Two circuit boards have to hang under the roof of a camera head, on a carrier that can be fitted out on the bench. Datum: x along the head, y = 0 on its centre line, z up; the roof's underside is at z = 25.

Processor board: 50 × 34 mm, centred at x = 79.5, holes 43 × 27 mm apart. Video transmitter: 27 × 27 mm, centred at x = 38, holes on a 20 mm square. Both are 1.6 mm thick, hang with their parts downward, have their upper faces at z = 17.5, and are held by 2.2 × 6.5 mm tapping screws.

Two M3 × 6 screws come down through the 2 mm roof at x = 30 and 100, y = 0. Posts of the shell leave 36.5 mm between them. The boards weigh a few grams, but the head gets knocked. Ten a year; the carrier will come out for repairs.

A flat plate against the roof, with bosses hanging from it, does the job, and ten a year suits PA12 powder printing. The plate is 83 × 34 mm and 1.5 mm thick, which leaves 1.25 mm to the shell's posts on each side. A 30 × 22 mm window opens it above the processor board.

Eight bosses, 5.5 mm across, reach down to z = 17.5 and set both boards at the height asked. Their 1.7 mm holes are 6.5 mm deep. A tapping screw uses 4.9 mm of that after passing the board, so it never bottoms.

The roof screws will be undone for repairs, so they go into brass inserts in two 7.5 mm posts. These are 5.5 mm deep and end 2 mm above the boards. The screws reach 4 mm into them.

CAD program (FreeCAD, mm):

```python
"""Head tray."""

import FreeCAD as App
import Part
from FreeCAD import Vector

WALL = 2
RIB = 1.5
HEAD_H = 54
POST_D = 7.5
INSERT_D = 4
INSERT_L = 5
BOSS_D, TAPPING_HOLE, TAPPING_DEPTH = 5.5, 1.7, 6.5
ROOF_SCREWS = (30, 100)  # on the centre line; they hold the tray
TRAY, TRAY_X, TRAY_H, TRAY_WINDOW = (83, 34, 3), 64.5, 7.5, (30, 22, 3)  # under the roof, for the board and the transmitter
TRAY_FACE = HEAD_H / 2 - WALL - TRAY_H
HEAD_PCB_AT = (79.5, 0, TRAY_FACE)
HEAD_PCB_HOLES = (43, 27)
VIDEO_HOLES = 20
VIDEO_AT = (38, 0, TRAY_FACE)


def corners(x, y, at=(0, 0)):
    return [(at[0] + i * x / 2, at[1] + j * y / 2) for i in (-1, 1) for j in (-1, 1)]


def rounded_plate(length, width, radius, x, z, height):
    box = Part.makeBox(length, width, height, Vector(x - length / 2, -width / 2, z))
    upright = [e for e in box.Edges if abs(e.Vertexes[0].Z - e.Vertexes[1].Z) > height / 2]
    return box.makeFillet(radius, upright)


ceiling = HEAD_H / 2 - WALL
tray = rounded_plate(*TRAY, TRAY_X, ceiling - RIB, RIB)
tray = tray.cut(rounded_plate(*TRAY_WINDOW, HEAD_PCB_AT[0] - WALL, ceiling - RIB - 1, RIB + 2))

posts = []
holes = []
for x, y in (*corners(*HEAD_PCB_HOLES, HEAD_PCB_AT), *corners(VIDEO_HOLES, VIDEO_HOLES, VIDEO_AT)):
    posts.append(Part.makeCylinder(BOSS_D / 2, TRAY_H, Vector(x, y, TRAY_FACE)))
    holes.append(Part.makeCylinder(TAPPING_HOLE / 2, TAPPING_DEPTH, Vector(x, y, TRAY_FACE)))
for x in ROOF_SCREWS:
    post_l = INSERT_L + 0.5
    posts.append(Part.makeCylinder(POST_D / 2, post_l, Vector(x, 0, ceiling - post_l)))
    holes.append(Part.makeCylinder(INSERT_D / 2, post_l + 2, Vector(x, 0, ceiling - post_l - 1)))

tray = tray.multiFuse(posts).removeSplitter()
tray = tray.cut(holes)

result = tray
Part.show(result)
```
